- Two of these, face to face, grip a drone's arm tube and tie it to the flat plates above and below. Eight of a drone's 32 grip the tube opposite a leg bracket's half instead.
- Datum: the tube's axis, at the clamp's middle.
- Tube: octagonal laminate, 30 wide and 38 high, its corners cut off at 45° by 7 mm each way and the edges rounded to 3 mm.
- Plate: its face lies 24 mm from the axis. Its M3 screws stand 10.5 mm to either side.
- The worst-placed pair lies 42 mm apart. In a hard landing 196 N pushes up 249 mm beyond the outer clamp, which takes 196 × 249 / 42 + 196 = 1.36 kN.
- The tube must not be crushed or scored, and must come out for repair.
- 1,920 a year, so one shape should serve both halves.

With 1,920 a year, I make the half its own partner. One ear has an M2.5 thread and the other a clear hole; turned over, two alike screw together.

It is milled from aluminium 6061-T6, 8 mm thick, lying on its side so that one profile gives bore and outline. The ears' screw seats are then finished from the plate's side with a square-ended cutter, in the setting that drills their holes. A 4.5 mm cap head stands only 0.35 mm from the wall there, and a cutter's radius left in that corner would tilt it. The bore is 0.04 mm larger than the tube all round. Its corners are just over 3 mm in radius, so a 6 mm cutter makes them. A 1 mm gap between the halves lets the screws close on the tube.

The plate's two M3 threads lie over the tube's corner flats, where the metal is about 7.5 mm thick. If they alone carried 1.36 kN, each screw would see about 135 MPa. The ears reach 24.5 mm from the axis, with screws at 21.6 mm, clear of the tube. Each side also has a blind hole, 2.5 mm across. The parts are anodised.

The model, in FreeCAD:

```python
"""Clamp half."""

import math
import FreeCAD as App
import Part
from FreeCAD import Vector

CLEAR = {2: 2.4, 2.5: 2.9, 3: 3.4, 4: 4.5, 5: 5.5, 6: 6.6}  # clearance holes
SIDES = (-1, 1)
DECK_GAP = 48
BOOM_W = 30
BOOM_H = 38
BOOM_CHAMFER = 7
BOOM_R = 3
CLAMP_T, CLAMP_Y, CLAMP_SPLIT, CLAMP_PLAY, CLAMP_CORNER = 8, 19, 0.5, 0.04, 4.5
EAR_Y, EAR_Z, EAR_SCREW_Y, CLAMP_SCREW_Y = 24.5, 5.5, 21.6, 10.5
CLAMP_PIT = (2.5, 3)  # the blind hole in each side of a clamp
SADDLE_SCREW_Z = -17.5


def both_sides(half):
    return half + [(p[0], -p[1], *p[2:]) for p in reversed(half) if p[1]]


def rounded(corners, radius=0):
    """A face across the boom through corners (y, z) or (y, z, radius)."""
    points = [Vector(0, c[0], c[1]) for c in corners]
    arcs = []
    ends = []
    for i, c in enumerate(corners):
        p = points[i]
        r = c[2] if len(c) > 2 else radius
        if not r:
            arcs.append(None)
            ends.append((p, p))
            continue
        u = (points[i - 1] - p).normalize()
        v = (points[(i + 1) % len(points)] - p).normalize()
        angle = u.getAngle(v) / 2
        start = p + u * (r / math.tan(angle))
        end = p + v * (r / math.tan(angle))
        middle = p + (u + v).normalize() * (r / math.sin(angle) - r)
        arcs.append(Part.Arc(start, middle, end).toShape())
        ends.append((start, end))
    edges = []
    for i, arc in enumerate(arcs):
        if arc:
            edges.append(arc)
        edges.append(Part.LineSegment(ends[i][1], ends[(i + 1) % len(ends)][0]).toShape())
    return Part.Face(Part.Wire(edges))


def octagon(w, h, chamfer_size, radius=0):
    return rounded(both_sides([(w / 2, h / 2 - chamfer_size), (w / 2 - chamfer_size, h / 2), (chamfer_size - w / 2, h / 2), (-w / 2, h / 2 - chamfer_size)]), radius)


def boom_section(grow=0.0):
    return octagon(BOOM_W + 2 * grow, BOOM_H + 2 * grow, BOOM_CHAMFER + grow * (2 - math.sqrt(2)), BOOM_R + grow)


def bore(d, depth, point, normal=Vector(0, 0, 1)):
    """The cylinder to cut for a hole that goes in at point, against normal."""
    return Part.makeCylinder(d / 2, depth, point, normal * -1)


def clamp_blank(corner):
    """One ear is tapped and the other drilled clear, so that two alike make a pair."""
    top = DECK_GAP / 2
    half = [(CLAMP_SPLIT, EAR_Y), (EAR_Z, EAR_Y, 1), (EAR_Z, CLAMP_Y), (top - corner, CLAMP_Y, 1), (top, CLAMP_Y - corner, 1)]
    outline = rounded([(y, z, *r) for z, y, *r in both_sides(half)])
    blank = outline.cut(boom_section(CLAMP_PLAY)).extrude(Vector(CLAMP_T, 0, 0))
    blank.translate(Vector(-CLAMP_T / 2, 0, 0))
    return blank.cut([
        bore(CLEAR[2.5], EAR_Z, Vector(0, EAR_SCREW_Y, EAR_Z)),
        bore(2.5, EAR_Z, Vector(0, -EAR_SCREW_Y, EAR_Z)),
    ])


clamp = clamp_blank(CLAMP_CORNER)
for side in SIDES:
    clamp = clamp.cut(bore(3, DECK_GAP / 2, Vector(0, side * CLAMP_SCREW_Y, DECK_GAP / 2)))
    clamp = clamp.cut(bore(*CLAMP_PIT, Vector(0, side * CLAMP_Y, -SADDLE_SCREW_Z), Vector(0, side, 0)))

result = clamp
Part.show(result)
```
